One cushion has to serve as both seat and back of a leg press, so we need 3,000 a year. As a seat it carries 1,350 N, as a back 2,600 N. Sweat must wipe off.

It is glued to an 18 mm plywood board of the same outline: 425 mm long, about 312 at its widest, narrower at one end, with rounded corners. Measured on the board's face, a groove runs all round, 6 mm in from the edge, 7 wide and 9 deep. Two 50 mm holes go through the board on its long axis, 110 mm apart; the point midway between them is 1.5 mm from the middle of the board's length, toward the wide end. Use groove and holes to locate the cushion, so that nobody has to align it while the glue grabs.

At 3,000 a year a simple mould pays, and self-skinning polyurethane foam of 300 kg/m³ needs no sewn cover. Its dense skin wipes clean. The 2,600 N bears on the flat face inside the rounded edge, about 0.064 m², or 41 kPa.

The cushion is 60 mm thick. Its flanks slope by 12° and its top edge is rounded at 32 mm, which helps it out of the mould and spares the thighs a hard edge.

Underneath, a lip 7 mm wide and 8 long enters the groove with 1 mm to spare at the bottom. Two stubs, 14 mm long and tapering from 50 to 46, find the holes. Lip and stubs have about 8° of draft.

The face has lengthwise flutes, 4 mm wide and 2.5 deep at a pitch of 11, inside a border groove. Four fine steps run round the flank.

The part in CadQuery (millimetres):

```python
"""Cushion. The origin is on the glued face, midway between the stubs: 1.5 mm from mid-length, toward the wide end."""

import cadquery as cq

LIP_IN = 6
LIP_W = 7
LIP_H = 8
LIP_TAPER = 8
SOCKET_D, SOCKET_PITCH, STUB_H = 50, 110, 14  # two stubs of the cushion sit in the board's sockets
CUSHION_H, CUSHION_TAPER, CUSHION_R, FLUTE_W, FLUTE_PITCH = 60, 12, 32, 4, 11
FLUTE_IN = 42
FLUTE_DEPTH = 2.5
SEAM_W, SEAMS = 3, [(4.5, 17), (8.5, 34), (15, 46), (25, 54.5)]  # round the cushion's flank: inset, height


def pad(height, inset=0, taper=0):
    """The outline that boards and cushions share, with the narrow end toward +y, extruded up from z = 0."""
    outline = (
        cq.Sketch()
        .arc((100, 198), (0, 214), (-100, 198))
        .segment((-166, -166))
        .arc((0, -211), (166, -166))
        .close()
        .assemble()
        .vertices(">Y")
        .fillet(60)
        .reset()
        .vertices("<Y")
        .fillet(80)
        .reset()
    )
    wire = outline.wires().val()
    if inset:
        wire = wire.offset2D(-inset)[0]
    return cq.Workplane("XY").newObject([wire]).toPending().extrude(height, taper=taper)


cushion = pad(CUSHION_H, taper=CUSHION_TAPER).faces(">Z").edges().fillet(CUSHION_R)

flutes = (
    cq.Workplane("XY")
    .rarray(FLUTE_PITCH, 1, 19, 1)
    .rect(FLUTE_W, 500)
    .extrude(FLUTE_DEPTH)
    .intersect(pad(FLUTE_DEPTH, FLUTE_IN))
)
border = pad(FLUTE_DEPTH, FLUTE_IN - 2).cut(pad(FLUTE_DEPTH, FLUTE_IN + 2))
cushion = cushion.cut(flutes.union(border).translate((0, 0, CUSHION_H - FLUTE_DEPTH)))

for inset, height in SEAMS:
    seam = pad(CUSHION_H, inset - SEAM_W).cut(pad(CUSHION_H, inset))
    cushion = cushion.cut(seam.translate((0, 0, height)))

lip = (
    pad(LIP_H, LIP_IN, LIP_TAPER)
    .cut(pad(LIP_H, LIP_IN + LIP_W, -LIP_TAPER))
    .mirror("XY")
)
stub = cq.Solid.makeCone(SOCKET_D / 2 - 2, SOCKET_D / 2, STUB_H, pnt=cq.Vector(0, 0, -STUB_H))
stubs = (
    cq.Workplane("XY")
    .rarray(1, SOCKET_PITCH, 1, 2)
    .eachpoint(lambda loc: stub.moved(loc), True)
)

result = cushion.union(lip).union(stubs)
```
